This panel closes the back of an RF box and lets its cooling air out: 65 m³/h, from the bay between x = 2.5 and 302. Openings may be 5 mm wide at most.

Measure x from the box's left face, z from the base's underside, and depth inward from the rear face. The panel stands on the base at z = 6, meets the cover at z = 176 and the left wall at x = 2.5, and may reach x = 500.

Screws that hold it or that it holds:
- base, tapped M4: x = 60, 165, 335, 445, depth 13, driven from above before the cover goes on
- cover, M3: x = 40, 145, 250, 355, 460, depth 8
- left wall, M3: z = 30, 91, 152, depth 8
- right wall's inner flange, M4 nuts: x = 478, z = 24.5, 101.5, 164
- inner wall, M3 nuts: x = 315, z = 17, 87.5, 158; heads flush

We build 300 a year.

Base, cover and left wall bring no flange for the panel to bolt to, so it is a shallow tray: 2.5 mm 5052 aluminium, laser cut and folded, with 20 mm flanges at top, bottom and left. The right edge stays flat because the right wall brings its own flange. The inside bend radius is 2.5 mm, one thickness, and the flanges stop 5 mm short of the corners so that they fold freely.

The top and left flanges take pressed-in M3 nuts. The edges of their eight 4.2 mm holes lie only 0.9 mm from the bend, and folding would pull them oval, so that the nuts could come loose. The program draws them at full size: laser them as 3 mm pilots instead, drill them to 4.2 mm after folding, then press the nuts in. The base screws sit under the top flange, so 8 mm holes above them pass both screw and driver.

Air leaves through 40 slots, 50 x 4 mm, in two rows between x = 44 and 238. They open about 7,860 mm², so 65 m³/h leaves at 2.3 m/s. The bars between them are 6 mm wide. A clear conductive coat keeps the joints closed to RF.

CAD program (FreeCAD, mm):

```python
"""Rear panel. The origin is the middle of its outer face, at x = 251.25 and z = 91 in the brief;
here x runs as in the brief, y runs up and z runs inward."""

import math
import FreeCAD as App
import Part
from FreeCAD import Vector

W, D, H = 500, 485, 178
BASE_T, COVER_T, WALL = 6, 2, 2.5
TOP = H - COVER_T
WALL_H, MID = TOP - BASE_T, (TOP + BASE_T) / 2
BEND, FLANGE = 2 * WALL, 20  # outside radius and depth of the walls' flanges
EDGE, INSET = 8, 13  # screw lines, from a wall's outer face
COLUMNS = [W / 2 + 105 * k for k in range(-2, 3)]
LEVELS = (17, 87.5, 158)  # screws of the inner walls
DRIVE_X = 302
CLEAR = {2.5: 2.9, 3: 3.4, 4: 4.5, 5: 5.5, 6: 6.6}
CLINCH = {3: 4.2, 4: 5.4}  # holes for clinch nuts and standoffs
ACCESS_D = 8  # passes screw and driver through a top flange to the foot below
VENT_L = 50
VENT_W = 4
VENT_PITCH = 10
XN = Vector(-1, 0, 0)
YP = Vector(0, 1, 0)
ZP = Vector(0, 0, 1)
NORTH = 90
WEST = 180
SOUTH = 270

# The panel's place in the case; the seats are points of the case
REAR = App.Placement(Vector((W + WALL) / 2, D, MID), App.Rotation(Vector(1, 0, 0), 90))
COVER_SEATS = [Vector(x, D - EDGE, H) for x in COLUMNS]
FOOT_COLUMNS = (60, 165, 335, 445)  # clear of the cover's nuts
FOOT_SEATS = [Vector(x, D - INSET, BASE_T + WALL) for x in FOOT_COLUMNS]
LEFT_SEATS = [Vector(0, D - EDGE, MID + dz) for dz in (-61, 0, 61)]
RIGHT_SEATS = [Vector(478, D, z) for z in (24.5, 101.5, 164)]
REAR_SEATS = [Vector(DRIVE_X + INSET, D, z) for z in LEVELS]


def raised(points, z):
    return [p + Vector(0, 0, z) for p in points]


def holes(points, way, d, depth=BEND):
    """Drills that enter at the points, against way."""
    return [Part.makeCylinder(d / 2, depth, p, -way) for p in points]


def sunk(points, way, m, depth=WALL):
    """For ISO 10642 heads."""
    head = math.ceil(22.4 * m) / 20
    cones = [Part.makeCone(head, m / 2, head - m / 2, p, -way) for p in points]
    return holes(points, way, CLEAR[m], depth) + cones


def flange(place, length, depth, t):
    """A square bend of inside radius t that leaves the sheet along x and rises along z."""
    def point(x, z):
        return Vector(x, -length / 2, z)

    def bend(r):
        s = r * math.sqrt(0.5)
        return Part.Arc(point(0, 2 * t - r), point(s, 2 * t - s), point(r, 2 * t)).toShape()

    profile = Part.Wire([
        bend(2 * t),
        Part.makePolygon([point(2 * t, 2 * t), point(2 * t, depth), point(t, depth), point(t, 2 * t)]),
        bend(t),
        Part.makeLine(point(0, t), point(0, 0)),
    ])
    return Part.Face(profile).extrude(Vector(0, length, 0)).transformed(place.toMatrix())


def tray(w, h, sides):
    """A wall w x h with flanges on the given sides; its east side stays flat."""
    sheet = Part.makeBox(w - BEND, h - 2 * BEND, WALL, Vector(BEND - w / 2, BEND - h / 2, 0))
    flanges = []
    for side in sides:
        along, across = (w, h) if side % 180 else (h, w)
        place = App.Placement(Vector(), App.Rotation(ZP, side)) * App.Placement(
            Vector(across / 2 - BEND, 0, 0), App.Rotation())
        flanges.append(flange(place, along - 2 * BEND, FLANGE, WALL))
    return sheet.multiFuse(flanges).removeSplitter()


def vents(x, count):
    r, a = VENT_W / 2, (VENT_L - VENT_W) / 2
    slot = Part.Face(Part.Wire([
        Part.makeLine(Vector(r, -a, 0), Vector(r, a, 0)),
        Part.Arc(Vector(r, a, 0), Vector(0, a + r, 0), Vector(-r, a, 0)).toShape(),
        Part.makeLine(Vector(-r, a, 0), Vector(-r, -a, 0)),
        Part.Arc(Vector(-r, -a, 0), Vector(0, -a - r, 0), Vector(r, -a, 0)).toShape(),
    ])).extrude(Vector(0, 0, WALL))
    return [slot.translated(Vector(x + (k - (count - 1) / 2) * VENT_PITCH, y, 0))
            for k in range(count) for y in (-(VENT_L + VENT_PITCH) / 2, (VENT_L + VENT_PITCH) / 2)]


panel = tray(W - WALL, WALL_H, (NORTH, SOUTH, WEST))

drills = holes(COVER_SEATS, ZP, CLINCH[3]) + holes(LEFT_SEATS, XN, CLINCH[3])
drills += holes(RIGHT_SEATS, YP, CLEAR[4])
drills += holes(FOOT_SEATS, ZP, CLEAR[4])
drills += holes(raised(FOOT_SEATS, WALL_H - WALL), ZP, ACCESS_D)
drills += sunk(REAR_SEATS, YP, 3)
to_panel = REAR.inverse().toMatrix()
panel = panel.cut([drill.transformed(to_panel) for drill in drills])

panel = panel.cut(vents(-110, 20))  # air outlet

result = panel
Part.show(result)
```
